Two of these stand on the base carriages of a gantry and carry its cross beam, 800 a year. Heights are from the carriage's top face, depths from its front end. The carriage, 40 mm wide and 63 mm long, has M4 threads on a 25 mm square, the first row 20 mm back, and two 4 mm dowels 31 mm apart, 27 mm back, standing 5 mm proud. The beam's front face is upright, 11 mm back; it begins 15 mm up and has level slots with M4 nuts at 25, 45 and 65 mm and a 4.02 mm dowel hole at 35 mm on the centre line. A motor plate stands 20 mm to one side of that line, from 6.5 mm up. The overhung load tips each bracket backward with up to 19 N m.

An angle is the natural shape, and cutting it from a solid block would waste over three quarters of the metal. It is sawn 39 mm wide from extruded 6061-T6 angle, which leaves 0.5 mm to the motor plate. The beam's face is then milled square to the underside.

The foot is 8 mm thick and the upright 7 mm. Six M4 screws in three rows hold the beam from the front, with sunk heads. Through the lowest counterbores 24 mm of width remains, so 19 N m gives at most 19,000 / (24 x 7² / 6) = 97 MPa, well below the alloy's yield. A 5 mm rib in front, 4 mm proud at the foot and 1 mm at the top, stiffens the corner.

The foot slips over the carriage's dowels with 4.02 mm holes. One dowel pressed into the upright's back, behind the rib, sets the beam's height and place before the screws go in.

The part in build123d (millimetres):

```python
"""Beam bracket. Stands on z = 0, on the carriage, with both front ends on y = 0; the beam lies against the upright's back."""

from build123d import *

M4_HOLE = 4.5
M4_SINK = 7.5
SINK_DEPTH = 4.2  # for M4 socket heads
DOWEL_TIGHT = 3.98
DOWEL_SLIP = 4.02
DOWEL_DEPTH = 5.5
BRACKET_DOWELS = (31, 27)  # in a base carriage: apart, and from its end
SLOT_PITCH = 20
CARRIAGE_L = 60  # the foot's length; the carriage under it is 3 longer
CARRIAGE_W = 40
TOOL_SQUARE = 25
TOOL_ROW = 20
BRACKET_H, BRACKET_BASE, BRACKET_T, BRACKET_LEDGE = 70, 8, 7, 4
BRACKET_W = CARRIAGE_W - 1  # its sawn side stays clear of the Y module's motor plate
RIB_W, RIB_TOP, RIB_ROOT_R = 5, 1, 3  # the rib stands RIB_TOP proud at its top, and fills the ledge at its foot
BRACKET_ROWS = (25, 45, 65)
FROM_END = (Align.CENTER, Align.MIN, Align.MIN)
SIDES = (-1, 1)
SLOTS = [s * SLOT_PITCH / 2 for s in SIDES]
ONE_RAIL = (0,)
BRACKET_SCREWS = [(x, z) for x in SLOTS for z in BRACKET_ROWS]
BRACKET_TO_CARRIAGE = [(s * BRACKET_DOWELS[0] / 2, BRACKET_DOWELS[1]) for s in SIDES]
BEAM_DOWEL = (0, BRACKET_LEDGE + BRACKET_T, BRACKET_ROWS[0] + SLOT_PITCH / 2)  # in a bracket, behind its rib


def tool_holes(rails):
    return [(x, TOOL_ROW + k * TOOL_SQUARE) for x in (min(rails) - TOOL_SQUARE / 2, TOOL_SQUARE / 2) for k in (0, 1)]


def facing(direction, *points):
    """Places on a face that looks in that direction."""
    return [Location(Plane(point, z_dir=direction)) for point in points]


with BuildPart() as bracket:
    Box(BRACKET_W, CARRIAGE_L, BRACKET_BASE, align=FROM_END)
    with Locations((0, BRACKET_LEDGE, 0)):
        Box(BRACKET_W, BRACKET_T, BRACKET_H, align=FROM_END)
    with BuildSketch(Plane.XZ) as web:  # the rib, with its roots rounded into the ledge
        Rectangle(BRACKET_W, BRACKET_BASE, align=(Align.CENTER, Align.MIN))
        Rectangle(RIB_W, BRACKET_H, align=(Align.CENTER, Align.MIN))
        fillet([v for v in web.vertices() if abs(v.X) < RIB_W and 0 < v.Y < BRACKET_H], RIB_ROOT_R)
    extrude(amount=-BRACKET_LEDGE)
    with BuildSketch(Plane.YZ):
        Polygon((0, BRACKET_BASE + RIB_ROOT_R), (BRACKET_LEDGE - RIB_TOP, BRACKET_H), (0, BRACKET_H), align=None)
    extrude(amount=RIB_W, both=True, mode=Mode.SUBTRACT)
    with Locations(*facing((0, -1, 0), *[(x, BRACKET_LEDGE, z) for x, z in BRACKET_SCREWS])):
        CounterBoreHole(M4_HOLE / 2, M4_SINK / 2, SINK_DEPTH, BRACKET_T)
    with Locations(*[(x, y, BRACKET_BASE) for x, y in tool_holes(ONE_RAIL)]):
        CounterBoreHole(M4_HOLE / 2, M4_SINK / 2, SINK_DEPTH)
    with Locations(*[(x, y, BRACKET_BASE) for x, y in BRACKET_TO_CARRIAGE]):
        Hole(DOWEL_SLIP / 2)
    with Locations(*facing((0, 1, 0), BEAM_DOWEL)):
        Hole(DOWEL_TIGHT / 2, DOWEL_DEPTH)

result = bracket.part
```
